Please design the wheel that brings the torque to a servo's last pinion.

It sits on the end of that pinion, where ten teeth of module 0.5 (20°, shift +0.4, root 4.15 mm) are ground down to 5.4 mm across the tips for a length of 2.4 mm. It has to pass 0.89 N·m at stall and must not work loose.

It is driven at 3.3:1 by a pinion with 10 teeth, module 0.4, 20°, shift +0.4, whose axis is 8.7 mm away. On the other side a 6.8 mm collar turns 10.5 mm from the wheel's axis. Along the axis there is 2.7 mm between the gear below and the bush above. Grease, inside a sealed case.

Ten teeth at 3.3:1 call for 33. Standard centres would be 8.6 mm; a shift of -0.14 here, with the pinion's +0.4, opens them to the 8.7 mm asked for. The tips reach 13.9 mm and pass the collar by about 0.15.

At 0.89 N·m the teeth carry 135 N. The wheel fills the 2.4 mm seat and is hobbed from 16MnCr5, then hardened.

The bore is broached to the pinion's own tooth form, so the torque goes through ten flanks and not through friction. It is 0.01 mm tight on the ground tips only and clear on flanks and roots, so the tight fit depends on one ground diameter. The broach also opens the bore's outer corners into round reliefs of 0.15 mm radius, to spare them from cracking and to clear the pinion's ground teeth. These have sharp tip corners, which would bite about 0.02 mm into plain rounds of that radius, where the tight fit is only 0.005 mm a side. Between the reliefs, 0.5 mm of each tip's 0.8 mm width stays tight. A 120° countersink on one face leads the pinion in.

CAD program (build123d, mm):

```python
"""Third wheel."""

import math
from collections import namedtuple
from build123d import *

PRESSURE_ANGLE, BACKLASH = 20, 0.015  # each tooth is thinned by this
Teeth = namedtuple("Teeth", "module count shift topped thinned", defaults=[0, BACKLASH])  # topped: turned off the tips, in modules, so that they keep a land
WHEEL_3 = Teeth(0.4, 33, -0.14)
PINION_3 = Teeth(0.5, 10, 0.4, 0.15)
ROOT_ROUND = 0.3  # height of the rounded root, in modules
WHEEL_3_W = 2.4
STUB_3 = 5.4
STUB_PLAY, STUB_MOUTH, MOUTH_ANGLE = 0.01, 0.1, 120  # a stub is tight on its ground tips only, and enters by a countersink
LIGHT_PRESS = 0.01
PLAY = 0.03
UP = (Align.CENTER, Align.CENTER, Align.MIN)


def polar(r, degrees):
    return r * math.cos(math.radians(degrees)), r * math.sin(math.radians(degrees))


def tip_d(teeth):
    return teeth.module * (teeth.count + 2 + 2 * teeth.shift - 2 * teeth.topped)


def root_d(teeth):
    return teeth.module * (teeth.count - 2.5 + 2 * teeth.shift)


def gear_outline(teeth, tip=None, root=None, thicker=0):
    """Involute spur teeth, the first on +X."""
    alpha = math.radians(PRESSURE_ANGLE)
    base = teeth.module * teeth.count / 2 * math.cos(alpha)
    top, foot, pitch = (tip or tip_d(teeth)) / 2, (root or root_d(teeth)) / 2, 360 / teeth.count
    thick = (math.pi / 2 + 2 * teeth.shift * math.tan(alpha) + (thicker - teeth.thinned) / teeth.module) / teeth.count

    def half(r):
        roll = math.acos(min(1, base / r))
        return math.degrees(thick + math.tan(alpha) - alpha - math.tan(roll) + roll)

    low = foot + ROOT_ROUND * teeth.module
    flank = [low + (top - low) * k / 5 for k in range(6)]
    with BuildSketch() as outline:
        with BuildLine():
            for a in (k * pitch for k in range(teeth.count)):
                Spline([polar(r, a - half(r)) for r in flank])
                ThreePointArc(polar(top, a - half(top)), polar(top, a), polar(top, a + half(top)))
                Spline([polar(r, a + half(r)) for r in reversed(flank)])
                ThreePointArc(polar(low, a + half(low)), polar(foot, a + pitch / 2), polar(low, a + pitch - half(low)))
        make_face()
    return outline.sketch


def toothed_bore(pinion, stub):
    """The hole of a wheel, with round reliefs at its corners: lightly tight on the tips of its pinion's stub, clear of flanks and roots."""
    with BuildSketch() as outline:
        add(gear_outline(pinion, stub - LIGHT_PRESS, root_d(pinion) + 2 * PLAY, STUB_PLAY))
        with Locations(*[(v.X, v.Y) for v in outline.vertices() if math.hypot(v.X, v.Y) > stub / 2 - LIGHT_PRESS]):
            Circle(ROOT_ROUND * pinion.module)  # clears the sharp corners of the stub's ground tips
    return outline.sketch


def mouth_depth(d, angle=MOUTH_ANGLE):
    """From a face to the point of a countersink that is d across."""
    return d / 2 / math.tan(math.radians(angle / 2))


teeth = WHEEL_3
width = WHEEL_3_W
its_pinion = PINION_3
stub = STUB_3

with BuildPart() as part:
    extrude(gear_outline(teeth), width)
    extrude(toothed_bore(its_pinion, stub), width, mode=Mode.SUBTRACT)
    Cone((stub + STUB_MOUTH) / 2, 0, mouth_depth(stub + STUB_MOUTH), align=UP, mode=Mode.SUBTRACT)

result = part.part
```
